Between the lever and the crank of a file's ring mechanism, this part has to roll so that the arches shut easily. It turns on a 4 mm steel pin with 7.9 mm of free length between the lever's face and the pin's head. The crank is 4 mm round wire, lying across the pin's direction, with its centre 5.5 mm from the pin's axis. While it pushes with up to 85 N, the crank also swings, and its wire moves as much as 2.7 mm along the pin; the part has to follow without rubbing off the wire. When shut, the wire's centre is 2.7 mm from the lever's face. It must run without grease for 10,000 cycles. Two million are needed each year.

Acetal runs dry on steel and moulds in large numbers, so the roller is moulded in it.

The wire's centre is 5.5 mm from the axis and its radius is 2 mm, so the running surface is 7 mm across. A plain cylinder would touch the wire at a point. A groove of 2.1 mm radius fits closely round it and spreads the load. The rims, 8 mm across, stand 0.5 mm above the groove's floor, so the wire carries the roller along the pin.

The length of 4.4 mm leaves 0.5 mm to the lever when shut and 3.0 mm for the outward movement. The bore is 4.2 mm in the middle and opens to 4.3 mm at both ends, so that two core pins can draw out. On average it carries 85 / (4 x 4.4) = 4.8 MPa. Under the groove, 1.4 mm of wall remains.

CAD program (OpenSCAD, mm):

```openscad
// Roller.

$fn = 96;

ROLLER_D = 7;
ROLLER_RIM = 8;
ROLLER_L = 4.4;
GROOVE_R = 2.1;  // the groove fits the crank's wire
ROLLER_BORE = 4.2;
ROLLER_DRAFT = 0.05;  // the bore opens toward both ends

end = ROLLER_L / 2;
mouth = ROLLER_BORE / 2 + ROLLER_DRAFT;

rotate_extrude()
    difference() {
        polygon([
            [ROLLER_BORE / 2, 0],
            [mouth, -end],
            [ROLLER_RIM / 2, -end],
            [ROLLER_RIM / 2, end],
            [mouth, end]
        ]);
        translate([ROLLER_D / 2 + GROOVE_R, 0])
            circle(r = GROOVE_R);
    }
```
